- Turning half of a water-lubricated bearing at one end of a thruster's rotor.
- Datum: rotor axis, z = 0 at the inner end, z outward.
- Fixed bearing: 145 mm journal, thrust face at z = 16.2 from 117 mm outward. Wanted: 0.4 mm play on diameter and 0.4 mm endwise at mid position.
- Carrier inside: 135.9 mm outside, 133 mm bore, ending at z = 13.3. The blade feet within it end at z = 13.1.
- Ten M4 x 12 screws come from inside, in pairs at -19 and 5°, repeated every 72°. Their heads are at a radius of 59.8 mm, z = 6.3, and they lean 15° toward z = 0 as they go out.
- A 2 mm key pin at 180°, z = 3.
- 608 N thrust, 2,500 rpm, sea water. The rotor should be light.
- 300 a year.

The sliding surfaces run at up to 19 m/s in salt water, so I turn the runner from 316 and grind its outside and end face. It is 144.6 mm across and 15.8 mm long, which gives the play asked for.

The end face is 2.5 mm thick and reaches in to 118 mm. It rests on the carrier's end and covers the blade feet.

The inner 7.5 mm is a band with a 136 mm bore, 4.3 mm thick. It centres on the carrier and holds the M4 threads. The screws end at a radius of 71.4 mm, so they engage about 3.5 mm and stay below the running surface. Beyond the band the bore is relieved to 141.6 mm, which leaves a 1.5 mm wall and saves mass. The pressed key pin lines up all ten threads before the first screw goes in.

The model, in CadQuery:

```python
"""Runner. The turning half of a bearing. Its face reaches in over the blades' feet; their screws hold it and end inside its wall, while the threaded holes run on through the running surface."""

from math import cos, radians, sin
import cadquery as cq

LEAD_IN, EDGE = 0.5, 0.3
PRESS = 0.02
ROTOR_L = 72
JOURNAL_D = 145
JOURNAL_PLAY = 0.4
CARRIER_END_D = 136
RUNNER_L, RUNNER_ID, RUNNER_FACE_T, RUNNER_BAND, RUNNER_WALL = 15.8, 118, 2.5, 7.5, 1.5
RUNNER_D, RUNNER_Z = JOURNAL_D - JOURNAL_PLAY, ROTOR_L / 2 - RUNNER_L
PIN_D = 2
KEY_PIN_L, KEY_PIN_Z, KEY_PIN_ANGLE = 5, 3, 180  # a pin in each runner slides into a slot of the carrier, and lines up the blade screws' holes
BLADES = 5
BLADE_SCREW, BLADE_SCREW_L, BLADE_SCREW_ANGLES, BLADE_SCREW_Z, BLADE_SCREW_LEAN = 4, 12, (-19, 5), 26.5, 15
BLADE_HEAD_R = 59.8


def runner_section():
    """Half section of the runner, with its chamfers."""
    floor, relief = RUNNER_L - RUNNER_FACE_T, RUNNER_D / 2 - RUNNER_WALL
    bore, outside, inside = CARRIER_END_D / 2, RUNNER_D / 2, RUNNER_ID / 2
    return cq.Workplane("XZ").polyline([
        (bore + LEAD_IN, 0),
        (outside, 0),
        (outside, RUNNER_L - LEAD_IN),
        (outside - LEAD_IN, RUNNER_L),
        (inside + EDGE, RUNNER_L),
        (inside, RUNNER_L - EDGE),
        (inside, floor),
        (relief, floor),
        (relief, RUNNER_BAND),
        (bore, RUNNER_BAND),
        (bore, LEAD_IN),
    ]).close()


def around(piece, angle):
    return piece.rotate((0, 0, 0), (0, 0, 1), angle)


runner = runner_section().revolve(360, (0, 0), (0, 1))

lean = radians(BLADE_SCREW_LEAN)
screw_hole = (
    cq.Workplane(cq.Plane(
        origin=(BLADE_HEAD_R, 0, BLADE_SCREW_Z - RUNNER_Z),
        xDir=(0, 1, 0),
        normal=(cos(lean), 0, -sin(lean)),
    ))
    .circle(BLADE_SCREW / 2)
    .extrude(BLADE_SCREW_L + BLADE_SCREW)
)
for k in range(BLADES):
    for angle in BLADE_SCREW_ANGLES:
        runner = runner.cut(around(screw_hole, k * 360 / BLADES + angle))

pin_hole = (
    cq.Workplane("YZ", origin=(RUNNER_D / 2, 0, KEY_PIN_Z))
    .circle((PIN_D - PRESS) / 2)
    .extrude(-KEY_PIN_L)
)
runner = runner.cut(around(pin_hole, KEY_PIN_ANGLE))

result = runner
```
